The motor bay at the rear of the right-hand head is open below and behind. Close it, and carry the moving end of a drag chain, about 10 N. Datum: head centreline, back plate's rear face, lower edge of the bay.

- **Back plate:** M3 threads 20 either side, 12 below.
- **Hood:** sides 77.6 apart inside, ending 67 back. The cap's rear lip ends 47 up.
- **Motor:** its brake ends 4 up.
- **Chain:** its foot sits 51 up, with M3 screws 54.4 right, 87 and 99 back. The last pin is 42 right. Inboard of it the links bend down, 79 to 107 back.
- **Leads:** a cable and an air line enter from the rear, within 32 either side and 9 to 20 up.
- **Junction box:** 12 x 40, M3 threads 30 apart, middle 31 right and 30 back.

The head accelerates sideways all day. 300 a year.

One folded sheet does both jobs. It is 2 mm DC01 steel, laser-cut, bent three times and painted.

From the front, a flange takes the two screws in the back plate. A floor then runs 68 mm back under the motor, leaving 2 mm to the brake. A rear wall rises from it, and a shelf at 51 mm carries the chain. The closed part is 77 wide, so it slips between the hood's sides.

The shelf exists only from 46 to 62 mm right of centre. Further inboard it would stand in the way of the bending links. There the wall stops at 46 mm, 1 mm under the cap's lip. Outside the hood the wing starts 10 mm up.

The chain's 10 N acts 23 mm behind the wall. On a strip 16 x 2 that is 230 N mm / 10.67 mm³, or 22 MPa.

The weak spot is lower down. Between the window and the wing's lower corner only 4 mm of wall is left, and as the chain hangs on that side, this neck takes nearly all the bending. From the middle of the wall the lever is 24 mm: 240 N mm / 2.67 mm³ is up to 90 MPa, and DC01 can yield at 140 MPa. This neck sets the thickness: in 1.52 mm sheet it would see 242 N mm / 1.54 mm³, or up to 157 MPa, and could yield.

A window of 69 x 15 mm with 4 mm corners lets the leads through at 2 mm or more from its edges. The floor has holes for the junction box, and a matching pair on the left.

The part in FreeCAD (millimetres):

```python
"""Right chain bracket."""

import math

import FreeCAD as App
import Part
from FreeCAD import Vector


def grid(across, along, u=0, v=0):
    """The corners of a rectangle about (u, v); two spots if one side is 0."""
    return sorted({(u + i * across / 2, v + j * along / 2) for i in (-1, 1) for j in (-1, 1)})


def about(size, middle=0):
    return (middle - size / 2, middle + size / 2)


CLEAR = {3: 3.4, 4: 4.5, 5: 5.5, 6: 6.6, 8: 9}  # ISO 273
PANEL_T = 2  # for the narrow neck between the window and the wing
BEND_R = 1.6
MGN15_TOP = 16  # MGN15C
BEAM_Z, BEAM_H, BEAM_Y = 450, 80, 403
BEAM_SEAT = 15
CARRIAGE_REACH = 30
CARRIAGE_SEAT = BEAM_SEAT + MGN15_TOP
CHAIN_W = 28
CHAIN_PITCH = 20
CHAIN_Y = 435
CHAIN_BENDS = (0, 0, 0, 12, 23, 23, 23, 23, 20, 18, 15, 11, 8, 4, 0, 0, 0)  # at each pin, from the beam to the head
CHAIN_HEADINGS = [math.radians(sum(CHAIN_BENDS[:k + 1])) for k in range(len(CHAIN_BENDS))]
CHAIN_SEAT_Z = BEAM_Z + BEAM_H / 2 + CHAIN_PITCH * sum(map(math.sin, CHAIN_HEADINGS))
CHAIN_HEAD_X = 42
CHAIN_SCREWS = grid(0, 12, 12.4)
HEAD_REAR = 410
HEAD_STEP = 553
BACK_REAR = BEAM_Y - CARRIAGE_SEAT - CARRIAGE_REACH
BRACKET_W, BRACKET_SCREWS, BRACKET_WINDOW = 77, grid(40, 0, 0, -12), (about(69), (7, 22))
BRACKET_SHELF, BRACKET_RELIEF = (CHAIN_HEAD_X + 4, CHAIN_HEAD_X + 20), 5  # the shelf ends short of the chain's last pin
JUNCTION_AT = (31, 30)
JUNCTION_SCREWS = grid(0, 30)
BRACKET_PATH = [(CHAIN_Y + CHAIN_W / 2 + 2 - BACK_REAR, CHAIN_SEAT_Z - HEAD_STEP), (HEAD_REAR - BACK_REAR, CHAIN_SEAT_Z - HEAD_STEP), (HEAD_REAR - BACK_REAR, PANEL_T), (0, PANEL_T), (0, -20)]


def point(axis, level, spot):
    """A spot gives the two other coordinates, in the order x, y, z."""
    k = "xyz".index(axis)
    return Vector(*spot[:k], level, *spot[k:])


def shifted(spots, u=0, v=0):
    return [(a + u, b + v) for a, b in spots]


def block(xs, ys, zs):
    return Part.makeBox(xs[1] - xs[0], ys[1] - ys[0], zs[1] - zs[0], Vector(xs[0], ys[0], zs[0]))


def holes(axis, d, span, spots):
    way = point(axis, 1, (0, 0))
    return [Part.makeCylinder(d / 2, span[1] - span[0], point(axis, span[0], spot), way) for spot in spots]


def outline(corners):
    """A face through corners (point, radius); radius 0 leaves a corner sharp."""
    points = [corner for corner, radius in corners]
    turns = []
    for k, (corner, radius) in enumerate(corners):
        if not radius:
            turns.append((corner, corner, corner))
            continue
        back = (points[k - 1] - corner).normalize()
        ahead = (points[(k + 1) % len(points)] - corner).normalize()
        half = back.getAngle(ahead) / 2
        start = corner + back * (radius / math.tan(half))
        middle = corner + (back + ahead).normalize() * (radius / math.sin(half) - radius)
        end = corner + ahead * (radius / math.tan(half))
        turns.append((start, middle, end))
    edges = []
    for (corner, radius), turn, following in zip(corners, turns, turns[1:] + turns[:1]):
        if radius:
            edges.append(Part.Arc(*turn).toShape())
        edges.append(Part.LineSegment(turn[2], following[0]).toShape())
    return Part.Face(Part.Wire(edges))


def pad(us, vs, radius, y):
    corners = [(us[0], vs[0]), (us[1], vs[0]), (us[1], vs[1]), (us[0], vs[1])]
    return outline([(Vector(u, y, v), radius) for u, v in corners])


def folded(path, t, radius=BEND_R):
    """The section of a bent sheet in y and z; the metal lies left of the path."""
    path = [Vector(0, y, z) for y, z in path]
    ways = [(b - a).normalize() for a, b in zip(path, path[1:])]
    near, far = [], []
    for corner, before, after in zip(path, ways[:1] + ways, ways + ways[-1:]):
        across = corner + Vector(t / (1 + before.dot(after)), 0, 0).cross(before + after)
        turn = before.cross(after).x
        radii = (0, 0) if abs(turn) < 1e-6 else (radius + t, radius) if turn > 0 else (radius, radius + t)
        near.append((corner, radii[0]))
        far.append((across, radii[1]))
    return outline(near + far[::-1])


wall, top, (inner, outer) = HEAD_REAR - BACK_REAR, CHAIN_SEAT_Z - HEAD_STEP, BRACKET_SHELF
depth = (0, BRACKET_PATH[0][0])

section = folded(BRACKET_PATH, PANEL_T)
section.translate(Vector(-BRACKET_W / 2, 0, 0))
part = section.extrude(Vector(BRACKET_W / 2 + outer, 0, 0))
part = part.cut(block((-BRACKET_W / 2, inner), depth, (top - BRACKET_RELIEF, top)))
part = part.cut(block((BRACKET_W / 2, outer), depth, (BRACKET_PATH[-1][1], 2 * BRACKET_RELIEF)))

cuts = holes("y", CLEAR[3], (0, PANEL_T), BRACKET_SCREWS)
window = pad(*BRACKET_WINDOW, 4, wall)
cuts.append(window.extrude(Vector(0, PANEL_T, 0)))
cuts += holes("z", CLEAR[3], (top - PANEL_T, top), shifted(CHAIN_SCREWS, CHAIN_HEAD_X, CHAIN_Y - BACK_REAR))
cuts += holes("z", CLEAR[3], (0, PANEL_T), [spot for x in about(2 * JUNCTION_AT[0]) for spot in shifted(JUNCTION_SCREWS, x, JUNCTION_AT[1])])

result = part.cut(cuts).removeSplitter()
Part.show(result)
```
